Dust that reaches a carburettor's slide would score it. A flexible cover must close the gap between body and slide without loading the throttle servo noticeably. Distances run outward from the body's face.

- Body spigot: 14.2 mm diameter, with a 15.2 mm bead from 3.2 to 4.1 mm, ending at 4.5 mm.
- Slide: 11.96 mm diameter up to a shoulder, then a 6.46 mm stem. The shoulder is at 11 mm when closed and 18.5 mm when open.
- A collar on the stem starts at 15 mm when closed, and moves with the slide. It is 19 mm across with its ball, and held by an M3 set screw.
- Travel 7.5 mm, many times a minute.
- Methanol, nitromethane, oil, and heat from the engine.
- It must come off by hand for cleaning.
- 20,000 a year.

Over 7.5 mm of travel a plain sleeve of this length would have to stretch by half, and would pull on the servo. A bellows only unfolds.

It is moulded in silicone, which bears methanol and nitromethane and stretches off the core. Three folds with 0.5 mm walls lie between 12.2 mm inside and 16.8 mm outside. Their five full webs, each 1.8 mm deep, hold 9 mm of wall, more than the travel. The folds clear the slide by 0.12 mm a side.

At the outer end a 6.1 mm bore grips the 6.46 mm stem, stretched by 6%. At the body a 13.4 mm lip closes behind the bead on the 14.2 mm spigot, also stretched by 6%. These ends are thicker than the folds, so they hold while the folds move.

Closed, the boot is 14.6 mm long and stops 0.4 mm short of the collar.

The lip peels off the bead by hand. With the throttle open, the boot then draws back to 7.5 mm from the face, 3 mm clear of the spigot, but bares only those 3 mm of the 14 mm of slide outside. To come right off, it must pass the collar, since the collar's set screw needs a 1.5 mm key. The throttle link is popped off its ball, and the boot is turned inside out over the collar and pulled off. Unfolded, its 20 mm of wall reach some 10 mm past the stem's end, enough to hold.

The collar with its ball is 47 mm round, and the 6.1 mm bore 19.2 mm, so the bore stretches by 145%. The silicone is therefore a high-tear grade of 40 Shore A, with at least 400% stretch at break. The outer end has a wall of only 1 mm: over its 3 mm of length, at about 2 MPa, that makes a tension of 6 N round the collar. A 2 mm wall would double this and hardly turn over. The thin end need not grip harder, since the slide's shoulder pushes it outward and the collar pushes it back. The boot goes on again over the ball first, also by hand.

CAD program (FreeCAD, mm):

```python
"""Boot. Its axis is z: the body's face lies at z = -8.5, and outward is toward -z."""

import FreeCAD as App
import Part
from FreeCAD import Vector

block = 17
slide_d = 12
slide_end = -29
stem_d = 6.5
shoulder_y = -19.5
spigot_y = -13
collar_w = 5.5


def turned(profile):
    """Revolves a profile of (diameter, z) points about the z axis."""
    points = [Vector(d / 2, 0, z) for d, z in profile]
    face = Part.Face(Part.makePolygon(points + points[:1]))
    return face.revolve(Vector(0, 0, 0), Vector(0, 0, 1), 360)


def groove(d, root, z0, z1):
    return [(d, z0), (root, z0), (root, z1), (d, z1)]


boot_y, boot_d = (slide_end + collar_w + 0.4, -block / 2), 16.8
boot_wall, fold_d, fold_y = 0.5, slide_d + 0.2, [shoulder_y + 1.25 + 2 * k for k in range(3)]  # three deep folds open out with the slide
boot_inside = [
    (stem_d - 0.4, boot_y[0]),
    (stem_d - 0.4, shoulder_y),
    (boot_d - 2 * boot_wall, shoulder_y),
    *[p for y in fold_y for p in groove(boot_d - 2 * boot_wall, fold_d, y - 1.5 * boot_wall, y + 1.5 * boot_wall)][:-1],
    (14.4, fold_y[-1] + 1.5 * boot_wall),
    (14.4, spigot_y + 1.5),
    (13.4, spigot_y + 1.7),
    (13.4, boot_y[1]),
]

front, grip_d = shoulder_y - 0.6, stem_d + 1.6  # a 1 mm wall round the stem, thin enough to turn inside out over the collar
boot_outside = [
    (grip_d - 0.6, boot_y[0]),
    (grip_d, boot_y[0] + 0.3),
    (grip_d, front),
    (boot_d - 0.6, front),
    (boot_d, front + 0.3),
    *[p for y in fold_y for p in groove(boot_d, fold_d + 2 * boot_wall, y - boot_wall / 2, y + boot_wall / 2)],
    (boot_d, boot_y[1] - 0.4),
    (boot_d - 0.8, boot_y[1]),
]

result = turned(boot_outside + boot_inside[::-1])
Part.show(result)
```
